At 2,860 rpm, a 750 mm hedge-cutting blade turns on the end of a spindle. Design the hub that carries it.

- Datum: the front face of a spacer on the spindle, 38 outside and 30.2 inside, its edges chamfered 0.5; forward is positive. The hub is pressed against it.
- The spindle is 27.98 in diameter, with an 8 x 7 x 22 key.
- The blade's rear face must lie at +27. The spindle centres the blade, which also has two 10.3 mm holes on a 62 circle. It is 6 thick.
- In front, a 100 mm clamp plate and an M20 nut, tightened to 200 N m, hold everything together.
- A fixed bearing cap lies behind: face at -17, with a nose 80 in diameter reaching to -3.
- The motor's peak torque is 23 N m, with shocks from branches.
- Grass and string must not wind round the spindle.
- 60 a year.

String gets in wherever a turning shaft lies open, so the hub covers the gap. Its rim reaches 10 back from the spacer, round the cap's nose. The recess is 86 wide, which leaves 3 mm round the nose and 3 mm in front of it, with 7 mm of overlap.

The body is turned from C45, 100 in diameter like the clamp, so the blade is gripped between equal faces. A 28 bore, 27 long, sets the blade's position and takes the key in a broached keyway.

The nut pulls with about 200 / (0.2 x 0.020) = 50 kN. On the spacer's chamfered end, less the hub's keyway, that is about 170 MPa, which C45 carries.

Two reamed holes on the 62 circle hold 10 mm dowels that drive the blade even if the nut loses tension. At 23 N m each takes about 370 N. The holes are blind, 17 deep, so the dowels can't escape backward.

CAD program (CadQuery, mm):

```python
"""Blade hub. Its rim reaches over the bearing cap's nose, so that nothing winds round the spindle. The spacer's front face is at z = 485."""

import math
import cadquery as cq

KEYWAY_OVER = 3.3
SHAFT_D = 28
KEY_W = 8
BEARING_W = 16
BEARINGS_Z = (357, 444)
SPACER_L = 25
HUB_D, HUB_Z, HUB_RECESS, DOWEL_D, DOWEL_PCD, DOWEL_L = 100, (475, 512), 86, 10, 62, 20
BLADE_T = 6


def blind_hole(d, depth):
    """A drilled hole with its 118 degree point."""
    tip = d / 2 / math.tan(math.radians(59))
    return (
        cq.Workplane("XZ")
        .polyline([(0, 0), (d / 2, 0), (d / 2, -depth), (0, -depth - tip)])
        .close()
        .revolve(360, (0, 0), (0, 1))
    )


DOWELS, DOWEL_DEPTH = [(DOWEL_PCD / 2, 0), (-DOWEL_PCD / 2, 0)], DOWEL_L - BLADE_T + 3
HUB_FLOOR = BEARINGS_Z[1] + BEARING_W + SPACER_L

face = HUB_Z[1]
hub = (
    cq.Workplane("XY", origin=(0, 0, HUB_Z[0]))
    .circle(HUB_D / 2)
    .extrude(face - HUB_Z[0])
    .edges("%CIRCLE")
    .chamfer(1)
    .faces(">Z")
    .workplane()
    .hole(SHAFT_D)
    .faces("<Z")
    .workplane()
    .hole(HUB_RECESS, HUB_FLOOR - HUB_Z[0])
)
hub = hub.edges("%CIRCLE").edges(cq.selectors.RadiusNthSelector(0)).chamfer(0.5)
hub = hub.faces("<Z").edges("%CIRCLE").edges(cq.selectors.RadiusNthSelector(0)).chamfer(0.5)

# The keyway of a 28 bore, DIN 6885.
hub = hub.cut(
    cq.Workplane("XY", origin=(0, 0, HUB_FLOOR)).box(
        SHAFT_D / 2 + KEYWAY_OVER, KEY_W, face - HUB_FLOOR, centered=(False, True, False)
    )
)

for x, y in DOWELS:  # blind, so that the dowels are shut in
    hub = hub.cut(blind_hole(DOWEL_D - 0.02, DOWEL_DEPTH).translate((x, y, face)))

result = hub
```
